- Keeps coolant splash (IP65) out of a motor's terminal box, between base and lid.
- Both parts measure 52 x 70 mm outside and have flat milled rims 4.5 mm wide. Datum: the centre of the box.
- Four M3 screws at (±21.7, ±31) pull the lid down until round metal pads, 5.4 mm across, meet the base. The rims then stand 1.55 mm apart.
- The pads must touch bare metal, because they carry the earth connection.
- The screw holes are open to the outside, so the seal has to pass inside them.
- Dealers may open the box; 5,000 a year.

Since the pads fix the gap at 1.55 mm, the sheet's thickness sets the squeeze. Nitrile 2 mm thick is pressed by 0.45 mm, or 22%, whatever the screws' torque. Nitrile also stands oil and coolant.

- The band is 3 mm wide, narrower than the rim, which keeps the force needed to close the joint low. Its inner edge follows the rim's and its outer edge lies 1.5 mm inside the box.
- At each corner it bends inward round the screw. The outer edge has a radius of 3.5 mm there and clears the 2.7 mm pad by 0.8 mm, to keep rubber from under the metal. Rubber keeps its volume, so the band, 2.5 mm wide there, spreads to 2.5 x 2 / 1.55 = 3.23 mm, or about 0.36 mm on each side. That leaves 0.44 mm for errors in cutting and laying the gasket. With a radius of 2.9 mm the gap would be only 0.2 mm and the band, 3.1 mm wide, would spread by about 0.45 mm: it could be pinched under the pads that carry the earth.
- The inner edge turns at 6 mm round the same centre, which keeps the band within 0.5 mm of its width elsewhere.
- A flat outline like this is cut from sheet with a steel-rule die.

The part in OpenSCAD (millimetres):

```openscad
// Lid gasket.

$fn = 96;

GASKET = 2;
GASKET_W = 3;
STOP_D = 5.4;  // the pad round a screw
BOX_W = 52;
BOX_L = 70;
BOX_RIM = 4.5;
LID_SCREW_X = 21.7;
LID_SCREW_ALONG = 31;
SCALLOP = 4;
eps = 0.01;

// One edge of the band: a rectangle, inset from the box's outside, that bends inward round the four corner screws.
module lid_outline(inset, scallop) {
    offset(r = 1.5) offset(delta = -1.5)
        difference() {
            square([BOX_W - 2 * inset, BOX_L - 2 * inset], center = true);
            for (x = [-1, 1], y = [-1, 1])
                translate([x * (LID_SCREW_X + 10 - scallop), y * (LID_SCREW_ALONG + 10 - scallop)])
                    offset(r = scallop) square(20 - 2 * scallop, center = true);
        }
}

difference() {
    linear_extrude(GASKET)
        lid_outline(BOX_RIM - GASKET_W, STOP_D / 2 + 0.8);  // the squeezed band spreads towards the metal pads
    translate([0, 0, -eps])
        linear_extrude(GASKET + 2 * eps)
            lid_outline(BOX_RIM, SCALLOP + 2);
}
```
